An O-ring of 1 mm cord runs round this pulley and also rubs against a flat-rimmed wheel, which it turns. So the cord must stand clear of the pulley's metal. The motor's pulley carries the cord's centre on a 2.6 mm radius, at 6,000 rpm and 2.5 mNm; we want about half that speed here.

Measured from the rear face of the 683 bearing that carries it (7 mm outside, 3 mm wide):
- the cord's centre plane is 2.25 mm forward;
- the lever's block is 0.7 mm behind, with a 4.2 mm boss up to the bearing;
- a fixed head, 8 mm across, starts 3.5 mm forward;
- the housing's face is 0.6 mm forward, with a pocket 9.6 mm across and 1.6 mm deep that lies on the pulley's axis when the lever is swung out.

The wheel pushes back with up to 3.3 N. No grease may reach the O-ring. One per station, 1,000 a year.

Half speed means about twice the radius. With an 11 mm rim and a groove 0.7 mm deep, the cord's centre runs at 5.3 mm, a ratio of 2.04. The 1 mm cord then stands 0.3 mm above the flanges, so only rubber touches the wheel. The groove's floor has a 0.55 mm radius to seat the cord.

The rim is just 1.7 mm wide, but the bearing seat needs more length, so an 8.4 mm hub runs on behind it. A lip there, open to 6.3 mm, stops the bearing's outer ring and clears the fixed boss. The pulley keeps 0.3 mm from the block and 0.4 mm from the head in front. Its rim passes 0.8 mm in front of the housing's face, and the hub has 0.6 mm round it and behind it in the housing's pocket.

Stainless 303 needs no plating in the groove or the seat. Bearing seat, rim and groove are turned in one chucking; any runout between them would show as a pulsing pressure on the wheel.

CAD program (FreeCAD, mm):

```python
"""Belt pulley.

Z runs forward along the pulley's axis. The bearing's rear face is at z = -0.6 (BOSS_FRONT);
BELT_Y counts backward, so the cord's centre plane is at z = 1.65.
"""

import FreeCAD as App
import Part
from FreeCAD import Vector

LEAD_IN = 0.2
PRESS = 0.02
BOSS_FRONT = -0.6
BELT_Y = -1.65
GROOVE_R = 0.55
GROOVE_DEPTH = 0.7
PULLEY_D, PULLEY_WIDTH, PULLEY_HUB_D, PULLEY_LIP_D, PULLEY_LIP = 11, 1.7, 8.4, 6.3, 0.4
BEARING_D = 7


def half_section(points):
    """Half of a round piece's section, from (radius, height) corners."""
    corners = [Vector(r, 0, z) for r, z in points]
    return Part.Face(Part.makePolygon(corners + corners[:1]))


def groove_section(rim_d):
    """The O-ring's groove in a rim, round at the floor."""
    centre = rim_d / 2 - GROOVE_DEPTH + GROOVE_R
    outer = centre + 2 * GROOVE_R
    low, high = -BELT_Y - GROOVE_R, -BELT_Y + GROOVE_R
    floor = Part.Arc(Vector(centre, 0, low), Vector(centre - GROOVE_R, 0, -BELT_Y), Vector(centre, 0, high))
    return Part.Face(Part.Wire([
        Part.makeLine(Vector(outer, 0, low), Vector(centre, 0, low)),
        floor.toShape(),
        Part.makeLine(Vector(centre, 0, high), Vector(outer, 0, high)),
        Part.makeLine(Vector(outer, 0, high), Vector(outer, 0, low)),
    ]))


face, back, hub_back = -BELT_Y + PULLEY_WIDTH / 2, -BELT_Y - PULLEY_WIDTH / 2, BOSS_FRONT - PULLEY_LIP
bore = (BEARING_D - PRESS / 2) / 2
body = half_section([(bore, BOSS_FRONT), (bore, face - LEAD_IN), (bore + LEAD_IN, face), (PULLEY_D / 2, face), (PULLEY_D / 2, back),
                     (PULLEY_HUB_D / 2, back), (PULLEY_HUB_D / 2, hub_back), (PULLEY_LIP_D / 2, hub_back), (PULLEY_LIP_D / 2, BOSS_FRONT)])
groove = groove_section(PULLEY_D)
pulley = body.revolve(Vector(0, 0, 0), Vector(0, 0, 1), 360)
pulley = pulley.cut(groove.revolve(Vector(0, 0, 0), Vector(0, 0, 1), 360))

result = pulley
Part.show(result)
```
